A propeller motor's rotor is kept in its bearings by one M3 button-head screw (5.7 mm head) in the lower end of the shaft. Between screw and bearing we need a part that passes the pull on.

Datum: the lower face of the lower bearing's inner ring. The ring has a 6 mm bore, and whatever bears on it may be 7.4 mm across at most. The shaft, 5.99 mm in diameter, sticks out 0.8 mm below that face and must not be touched endwise, or the ring goes unclamped. A fixed plate with a 12 mm hole surrounds the place.

The screw pulls with about 1 kN and the propeller adds up to 53 N. The part spins with the shaft at up to 11,250 rpm, in dusty air. We make 1,200 a year.

A flat washer would land on the shaft's end, so this one is a cup: its rim presses on the inner ring and its floor takes the screw. The recess is 1.3 mm deep, which leaves 0.5 mm below the shaft.

The recess is 6.1 mm in diameter, so it centres on the shaft. The outside is 8 mm, chamfered 0.3 mm at the rim to stay within the permitted 7.4 mm. That leaves 13.8 mm² of contact: 1,053 / 13.8 = 76 MPa.

The floor is 1.2 mm thick. In shear round the screw head it carries 1,053 / (π x 5.7 x 1.2) = 49 MPa. Stainless 303 bears both easily, does not rust, and turns cleanly from bar in one chucking. It is then tumbled, as burrs on the rim would tilt the ring. In the plate's hole it has 2 mm of air all round.

The model, in CadQuery:

```python
"""Shaft washer. Its rim carries the thrust: the shaft screw draws it up against the lower bearing's inner ring.
z = 0 is the floor's underside, where the screw's head bears; the rim meets the ring's lower face, the brief's datum, at z = 2.5."""

import cadquery as cq

M2, M25, M3 = 2, 2.5, 3
CLEAR = {M2: 2.2, M25: 2.7, M3: 3.2}
BEARING_BORE = 6
ABUT_D = 7.4
SLIP_D = BEARING_BORE + 0.1
THRUST_D, THRUST_FLOOR, THRUST_DEEP = 8, 1.2, 1.3  # the cupped washer stays 0.5 off the shaft's end

washer = (
    cq.Workplane("XY")
    .circle(THRUST_D / 2)
    .extrude(THRUST_FLOOR + THRUST_DEEP)
    .faces(">Z")
    .edges()
    .chamfer((THRUST_D - ABUT_D) / 2)
    .faces(">Z")
    .workplane()
    .cboreHole(CLEAR[M3], SLIP_D, THRUST_DEEP)
)

result = washer
```
